Beside a cart's battery bay, fuses and a brake-release lever must face a hand that reaches in through a window. One design is wanted for both places, on opposite sides of the bay. Heights count from the base plate's top.

- Window: 50 mm wide and 70 mm high, its middle at 93 mm.
- One side: three fuse holders, each 18 mm wide, with two M4 screws 52 mm apart.
- Other side: the lever's foot, with two M4 screws 44 mm apart, one above the other. They stand 26 mm to one side of the window's middle, centred on its height.
- A hand pulls the lever with up to 50 N.
- The back can't be reached once the cart is built.
- Room: 20 mm behind the mounting face, and 150 mm of height.
- The plate can be tapped. 400 a year.

An angle of 2 mm steel, laser cut and bent once, stands on the plate and faces the window. It is 70 mm wide and 128 mm high, and its foot reaches 19 mm back.

The holders lie one above another at 71, 93 and 115 mm. At this 22 mm pitch their 18 mm bodies clear each other by 4 mm. The top and bottom rows are then 44 mm apart, which is the lever's pitch, and the holes stand 26 mm each side of the middle. So the same six holes serve both places, and the bracket is simply turned round for the other side.

Each hole is 5.4 mm, for a pressed-in M4 nut, because nobody can hold a loose nut behind it.

The lever decides the thickness: 50 N x 93 mm / 47 mm³ gives 100 MPa at the bend. Two M5 screws, 44 mm apart, hold the foot. Zinc plating finishes it.

CAD program (build123d, mm):

```python
"""Fuse bracket. Origin on the base's top, in the face that carries the holders."""

from itertools import pairwise
from build123d import *

SKIRT = 32  # lower edge above the floor
BASE_T = 8
FLOOR = SKIRT + BASE_T  # the base plate's top
FUSE_Z = {"Main": 133, "Charge": 111, "Logic": 155}
FUSE_SCREWS = 52
PANEL_T, PANEL_L, PANEL_TOP, PANEL_FOOT, PANEL_SCREWS = 2, 70, 168, 19, (12, 44)  # fuse bracket; a second one, across the bay, carries the brake release
CLEAR = {3: 3.4, 4: 4.5, 5: 5.5, 6: 6.6}  # clearance holes
CLINCH_HOLE = {4: 5.4, 5: 6.4, 6: 8.7}
UP = (Align.CENTER, Align.CENTER, Align.MIN)


def grid(dx, dy, x=0, y=0):
    """Corners of a rectangle about (x, y); a pair if one size is 0."""
    return [(x + a, y + b) for a in sorted({-dx / 2, dx / 2}) for b in sorted({-dy / 2, dy / 2})]


def beside(points, t):
    """The polyline that lies t to the left of points."""
    ways = [(Vector(b) - Vector(a)).normalized() for a, b in pairwise(points)]
    lefts = [Vector(-w.Y, w.X) for w in ways]
    mitres = [lefts[0], *((a + b) / (1 + a.dot(b)) for a, b in pairwise(lefts)), lefts[-1]]
    return [(x + m.X * t, y + m.Y * t) for (x, y), m in zip(points, mitres)]


def outline(points):
    """A polygon that faces +z, whichever way its points run."""
    turning = sum(a[0] * b[1] - b[0] * a[1] for a, b in pairwise([*points, points[0]]))
    with BuildSketch() as flat:
        Polygon(*(points if turning > 0 else points[::-1]), align=None)
    return flat.sketch


def folded(points, t, r):
    """Section of bent sheet: one face follows points, the other lies t to their left; r is the inner radius."""
    other = beside(points, t)
    with BuildSketch() as section:
        add(outline([*points, *other[::-1]]))
        for k in range(1, len(points) - 1):
            left = (Vector(points[k]) - Vector(points[k - 1])).cross(Vector(points[k + 1]) - Vector(points[k])).Z > 0
            for corner, radius in ((points[k], r + t * left), (other[k], r + t * (not left))):
                fillet(section.vertices().sort_by_distance((*corner, 0))[0], radius)
    return section.sketch


with BuildPart() as bracket:
    with BuildSketch(Plane.XZ):
        add(folded([(0, PANEL_TOP - FLOOR), (0, 0), (PANEL_FOOT, 0)], PANEL_T, PANEL_T))
    extrude(amount=PANEL_L / 2, both=True)
    with BuildSketch(Plane.YZ):
        with Locations(*[p for z in FUSE_Z.values() for p in grid(FUSE_SCREWS, 0, 0, z - FLOOR)]):
            Circle(CLINCH_HOLE[4] / 2)
    extrude(amount=PANEL_T, mode=Mode.SUBTRACT)
    with Locations(*grid(0, PANEL_SCREWS[1], PANEL_SCREWS[0])):
        Cylinder(CLEAR[5] / 2, PANEL_T, align=UP, mode=Mode.SUBTRACT)

result = bracket.part
```
